Design the left side member of a 1.3 kg combat robot. It joins the decks and carries one side's drive. Datum: inner face, midway between axles, at axle height; x rearward, y up, z outward, mm.

- Floor deck at y −12: M3 at x −59, −28.5, 0, 32. Top deck at y 12: M3 at x −59, −28.5. Lid at y 14, behind x −20.5: M3 at x 0, 32. All at z 4.
- Axles at x ±52.35, y 0: 4.98 spigot from z 6.3 to 9.5, then a 10 collar with flats 7 apart. Screw heads of 6.9 come from inside. The guard holds the axles' outer ends, at z 42. A landing puts 205 N on one seat.
- Gearmotor on the inner face at (0, 2.5): 10 pilot, four M2 on an 18 circle at 45°.
- Bearing bridge on z 8: M3 at (±14, 2.5).
- Guard standoffs, 5.5 hexagon, from z 8 at x ±16, y −12.5 and 15.5, screwed from inside.
- Rear wall: M3 at (41, 0).
- Wheel pulleys turn round the axles from z 8.5, 22.4 across with their belts.
- The floor deck ends at x 46, the lid at x 42.8, and the top deck at x −17.5, its corners cut away from x −20.95, in past the inner face. Where the floor deck and lid pass x ±16, their edges are notched at least 9.9 wide, in past the inner face; the floor deck's edge is notched likewise from x 42.8 to its end.

Two a year; low mass matters.

Lugs, seats and screw holes point in every direction, so I choose powder-printed PA12, which is nearly as strong across its layers as along them and needs no tooling. An 8 mm bar forms the body; its top edge steps up 2 mm at the front lugs to meet the lid.

The rear axle lies behind the decks. A half-round shield of 28 mm radius reaches back to carry it, with a 12.7 mm radius channel for the wheel's pulley. Each axle has a 15 mm boss with a socket for the collar's flats. The spigot hole bears over 3.2 mm: 205 / (5 × 3.2) = 13 MPa, well within nylon's strength.

Belt centres depend on the axle holes and the gearbox pilot, so these are machined after printing, in one set-up.

Hexagonal lugs hold the standoffs in sockets 3 mm deep, which stop them from turning. The gearbox screws sit in counterbores over a 4.5 mm web. Holes of 4 × 5.5 mm take heat-set M3 inserts.

The part in build123d (millimetres):

```python
"""Left rail."""

from functools import cache
from math import cos, radians, sin, sqrt
from build123d import *

M2_CLEAR = 2.4
M3_CLEAR = 3.4
CAP_BORE, CAP_DEPTH, SINK_D = 6, 3.5, 6.8
INSERT_D = 4
INSERT_HOLE = 5.5
HEX_AF = 5.5  # M3 hexagon standoffs
LEAD, GAP = 0.3, 0.2  # lead-in chamfers; room between printed and cut pieces
WHEEL_D = 64
WHEELBASE = 104.7
AXLE_X, AXLE_Z = WHEELBASE / 2, WHEEL_D / 2
WHEEL_BEARING = (5, 8.5, 16, 5)  # 625: bore, inner ring, outside, width
AXLE_COLLAR_D = 10
AXLE_AF = 7
AXLE_Y0 = 59.3
AXLE_COLLAR_YS = (62.5, 66)
AXLE_BOSS_D = 15
AXLE_BOSS_Y = 65.5
AXLE_HEAD_BORE = 7.4
PLATE_T, FLOOR_Z, BAY_H = 2, 20, 24
ROOF_Z = FLOOR_Z + BAY_H
DECK_Z = ROOF_Z + PLATE_T
TAIL_X = 46
RAIL_IN, RAIL_T, RAIL_FRONT = 53, 8, -63
RAIL_OUT = RAIL_IN + RAIL_T
SHIELD_R, SHIELD_FACE_R, SHIELD_T, SHIELD_BEVEL, SHIELD_X, SHIELD_Y = 28, 21.5, 9, 8, 43, 57.5
LUG_X, LUG_DZ, LUG_MID_Z, LUG_AF, LUG_T = 16, 14, 33.5, 9.5, 11
LUG_R = LUG_AF / sqrt(3)
LUG_NOTCH = LUG_AF + 2 * GAP
STEP_X = -LUG_X - LUG_NOTCH / 2
CHANNEL_R = 12.7  # room for the belts and the wheel pulleys
RAIL_TOP_XS, RAIL_LID_XS = (-59, -28.5), (0, 32)
DRIVE_Z = 34.5
PILOT_D = 10
GEARBOX_PCD = 18
GEARBOX_WEB = 4.5
PILOT_SEAT_D = PILOT_D + 0.05
BRIDGE_LEG_X = 14
TIE_X = 41
BASE, CEILING = (Align.CENTER, Align.CENTER, Align.MIN), (Align.CENTER, Align.CENTER, Align.MAX)


def polar(r, angle, centre=(0, 0)):
    return centre[0] + r * cos(radians(angle)), centre[1] + r * sin(radians(angle))


GEARBOX_HOLES = [polar(GEARBOX_PCD / 2, 45 + 90 * k) for k in range(4)]
LUG_SPOTS = [(s * LUG_X, LUG_MID_Z - AXLE_Z + t * LUG_DZ) for t in (1, -1) for s in (-1, 1)]
RAIL_INSERTS = (
    [((x, ROOF_Z - AXLE_Z, RAIL_T / 2), (0, 1, 0)) for x in RAIL_TOP_XS]
    + [((x, DECK_Z - AXLE_Z, RAIL_T / 2), (0, 1, 0)) for x in RAIL_LID_XS]
    + [((x, FLOOR_Z - AXLE_Z, RAIL_T / 2), (0, -1, 0)) for x in RAIL_TOP_XS + RAIL_LID_XS]
    + [((s * BRIDGE_LEG_X, DRIVE_Z - AXLE_Z, RAIL_T), (0, 0, 1)) for s in (-1, 1)]
)


@cache
def make_left_rail():
    """The origin lies on the inner face, midway between the axles; z points outward."""
    low, step, high, drive = FLOOR_Z - AXLE_Z, ROOF_Z - AXLE_Z, DECK_Z - AXLE_Z, DRIVE_Z - AXLE_Z
    shield = SHIELD_Y - RAIL_IN
    with BuildPart() as rail:
        with Locations((AXLE_X, 0, shield)):
            Cone(SHIELD_FACE_R, SHIELD_R, SHIELD_BEVEL, align=BASE)
        with Locations((AXLE_X, 0, shield + SHIELD_BEVEL)):
            Cylinder(SHIELD_R, SHIELD_T - SHIELD_BEVEL, align=BASE)
        split(bisect_by=Plane.YZ.offset(SHIELD_X))
        with BuildSketch():
            Polygon((RAIL_FRONT, low), (TAIL_X, low), (TAIL_X, high), (STEP_X + GAP, high), (STEP_X + GAP, step), (RAIL_FRONT, step), align=None)
        extrude(amount=RAIL_T)
        with BuildSketch():
            with Locations(LUG_SPOTS):
                RegularPolygon(LUG_R, 6, rotation=30)
        extrude(amount=LUG_T)
        # belt channel, and sockets that keep the standoffs from turning
        with BuildSketch(Plane.XY.offset(RAIL_T)):
            with Locations((AXLE_X, 0)):
                Circle(CHANNEL_R)
                Rectangle(AXLE_X - SHIELD_X, 2 * CHANNEL_R, align=(Align.MAX, Align.CENTER))
            with Locations((0, LUG_MID_Z - AXLE_Z)):
                Rectangle(WHEELBASE, 2 * LUG_DZ - HEX_AF)
            with Locations(LUG_SPOTS):
                RegularPolygon((HEX_AF + GAP) / 2, 6, major_radius=False)
        extrude(amount=SHIELD_T, mode=Mode.SUBTRACT)
        with Locations([Plane((x, y, 0), z_dir=(0, 0, -1)) for x, y in LUG_SPOTS]):
            CounterBoreHole(M3_CLEAR / 2, CAP_BORE / 2, CAP_DEPTH)
        # axle seats: a boss that reaches into the wheel's hub, a socket for the collar's flats, and a reamed hole for the spigot
        with Locations([(s * AXLE_X, 0, RAIL_T) for s in (-1, 1)]):
            Cylinder(AXLE_BOSS_D / 2, AXLE_BOSS_Y - RAIL_OUT, align=BASE)
        with BuildSketch(Plane.XY.offset(AXLE_COLLAR_YS[0] - RAIL_IN)):
            with GridLocations(WHEELBASE, 0, 2, 1):
                Circle(AXLE_COLLAR_D / 2 + LEAD)
            Rectangle(2 * WHEELBASE, AXLE_AF + GAP, mode=Mode.INTERSECT)
        extrude(amount=RAIL_T, mode=Mode.SUBTRACT)
        with Locations([Plane((s * AXLE_X, 0, 0), z_dir=(0, 0, -1)) for s in (-1, 1)]):
            CounterBoreHole(WHEEL_BEARING[0] / 2, AXLE_HEAD_BORE / 2, AXLE_Y0 - RAIL_IN)
        # gearmotor seat
        with Locations((0, drive, RAIL_T)):
            Hole(PILOT_SEAT_D / 2)
            with Locations(GEARBOX_HOLES):
                CounterBoreHole(M2_CLEAR / 2, 2.15, RAIL_T - GEARBOX_WEB)
        with Locations((TIE_X, 0, RAIL_T)):
            CounterSinkHole(M3_CLEAR / 2, SINK_D / 2, counter_sink_angle=90)
        with Locations([Plane(at, z_dir=way) for at, way in RAIL_INSERTS]):
            Cylinder(INSERT_D / 2, INSERT_HOLE, align=CEILING, mode=Mode.SUBTRACT)
    return rail.part


result = make_left_rail()
```
